Job: close the top of a robot's column and carry the removable saddle on which its two arms stand.

Datum is the column's axis, with y to the rear. Below is a square steel tube, 350 mm outside, 10 mm wall, outer corners rounded to 20 mm. Above lies the saddle's floor, 20 mm thick. It has a 180 mm opening on the axis, through which all cables and hoses of both arms rise with their plugs on, and clearance holes for M12 screws at x = ±140 and y = -125, 85 and 140 mm. The screws are put in from above; a nut inside the tube would be hard to reach and hold.

When both arms brake, the saddle tips forward with up to 2.2 kN m. The cap mustn't stand out past the tube. We build ten a year, for dry rooms.

With such poor access from below, the cap itself should hold the threads. It is 15 mm thick, which gives an M12 screw 1.25 diameters of thread in S235. If the saddle tips about the cap's front edge, the rearmost pair takes most of the load, about 2 kN a screw, which is little for M12.

The cap is a laser-cut square of 350 mm with 20 mm corners, flush with the tube, and is welded to it. Its 180 mm hole matches the saddle's opening, so plugs meet no ledge on their way up.

Welding round the whole edge pulls the plate slightly. So the six threads are drilled and tapped only afterwards, when they can be placed true to each other, and paint comes last. The outer threads are centred 25 mm inside the tube's inner face, clear of wall and weld.

CAD program (CadQuery, mm):

```python
"""Column cap."""

import cadquery as cq

COLUMN_W = 350
COLUMN_R = 20
CAP_T = 15

SADDLE_SCREWS = [(x, y) for x in (-140, 140) for y in (-125, 85, 140)]
m = 12

hole = 180

result = (
    cq.Workplane("XY")
    .rect(COLUMN_W, COLUMN_W)
    .extrude(CAP_T)
    .edges("|Z")
    .fillet(COLUMN_R)
    .faces(">Z")
    .workplane(origin=(0, 0, CAP_T))
    .hole(hole)
    .faces(">Z")
    .workplane(origin=(0, 0, CAP_T))
    .pushPoints(SADDLE_SCREWS)
    .hole(m)
)
```
